- Ties the two wheel housings at one end of a rail car and carries its track sensors. The same part serves both ends.
- Datum: the floor, the car's centreline and the beam's outer face.
- The housing walls stand 342 mm either side of the centreline. Each has a top flange whose underside is 422 mm up, with a 10 mm bend radius in the corner.
- A turning coupling, 80 mm across, lies 80 mm inward of the outer face, 245 mm up.
- On the outer face: a 30 mm square tube, 452 long, from 244 to 274 mm up; and a sensor carrier on two M6 screws, 91 mm off centre, 300 and 325 up.
- On the inner face: a sensor distributor on four M6 screws, 88 × 71 mm apart, centred 108 off centre and 336 up. An upright groove in the middle of its back, 68 mm wide and 5 deep, clears the ends of the carrier's screws, which stand 4 mm out of the web.
- One 20 mm cable hole, 250 mm off centre on the other side, 258 up.
- Spare holes: six of 7 mm, 300 and 325 up, at 85 and 188 mm off centre on the cable hole's side and 195 on the distributor's; and four of 11 mm, 310 mm either side of the centreline, 235 and 319 up.
- A fitter may stand on it: 1,000 N.
- 80 a year.

A tube would hide the backs of the screws and come close to the coupling. An open angle leaves both faces free: a 6 mm web with a 40 mm flange folded inward along the top. The web stays 34 mm from the coupling.

Six millimetres comes from the M6 threads, which are tapped straight into the web. Strength is no issue. A fitter at mid-span makes at most 171 N m, under 5 MPa in a web 190 mm deep.

The beam is 684 mm long and is welded between the housings. Its web drops 20 mm lower over the last 52 mm at each end, which lengthens those welds. The top corners are cut back 16 mm to clear the bends in the housing flanges.

S235 is laser-cut, folded and tapped, so all the holes except the threads come with the outline. It is powder-coated with the frame.

The model, in CadQuery:

```python
"""Cross beam."""

import cadquery as cq

GAUGE = 800
CHEEK_GAP = 100
CHEEK_T = 8
CHEEK_FACE = CHEEK_GAP / 2 + CHEEK_T
CROSS_T = 6
CROSS_R = 8
CROSS_TOP = 422
CROSS_BOTTOM = 232
CROSS_FLANGE = 40
CROSS_HALF = GAUGE / 2 - CHEEK_FACE
CROSS_LOBE, CROSS_LOBE_W, CROSS_RELIEF = 20, 52, 16
CROSS_HOLE_D, CROSS_ROWS, CROSS_HOLE_X = 7, (300, 325), (-188, -85, 195)
CROSS_END_HOLE_X, CROSS_END_HOLE_Z, CROSS_END_HOLE_D = 310, (235, 319), 11
GROMMET_HOLE = 20
CROSS_GROMMET_X, CROSS_GROMMET_Z = -250, 258
HANGER_X = 91
SPLITTER_X = 108
SPLITTER_Z = 336
SPLITTER_SCREWS = (88, 71)
SIDES = (-1, 1)


def make_cross_beam():
    """From the middle of its outer face at floor level; the flange points to +y."""
    low = CROSS_BOTTOM - CROSS_LOBE
    bend = CROSS_T + CROSS_R
    beam = (
        cq.Workplane("YZ")
        .moveTo(0, low)
        .lineTo(0, CROSS_TOP - bend)
        .tangentArcPoint((bend, CROSS_TOP), relative=False)
        .lineTo(CROSS_FLANGE, CROSS_TOP)
        .lineTo(CROSS_FLANGE, CROSS_TOP - CROSS_T)
        .lineTo(bend, CROSS_TOP - CROSS_T)
        .tangentArcPoint((CROSS_T, CROSS_TOP - bend), relative=False)
        .lineTo(CROSS_T, low)
        .close()
        .extrude(CROSS_HALF, both=True)
    )

    inner = CROSS_HALF - CROSS_LOBE_W
    dx, dz = SPLITTER_SCREWS
    openings = (
        cq.Workplane("XZ")
        .polyline([(-inner, low), (inner, low), (inner - CROSS_LOBE, CROSS_BOTTOM), (CROSS_LOBE - inner, CROSS_BOTTOM)])
        .close()
        .pushPoints([(s * CROSS_HALF, CROSS_TOP) for s in SIDES])
        .rect(2 * CROSS_RELIEF, 2 * CROSS_RELIEF)  # clears the cheeks' bends
        .pushPoints([(x, z) for x in CROSS_HOLE_X for z in CROSS_ROWS])
        .circle(CROSS_HOLE_D / 2)
        .pushPoints([(s * CROSS_END_HOLE_X, z) for s in SIDES for z in CROSS_END_HOLE_Z])
        .circle(CROSS_END_HOLE_D / 2)
        .pushPoints([(SPLITTER_X + i * dx / 2, SPLITTER_Z + j * dz / 2) for i in SIDES for j in SIDES])
        .circle(6 / 2)  # M6 for the sensor splitter
        .pushPoints([(HANGER_X, z) for z in CROSS_ROWS])
        .circle(6 / 2)  # M6 for the sensor hanger
        .pushPoints([(CROSS_GROMMET_X, CROSS_GROMMET_Z)])
        .circle(GROMMET_HOLE / 2)
        .extrude(-CROSS_FLANGE)
    )
    return beam.cut(openings)


result = make_cross_beam()
```
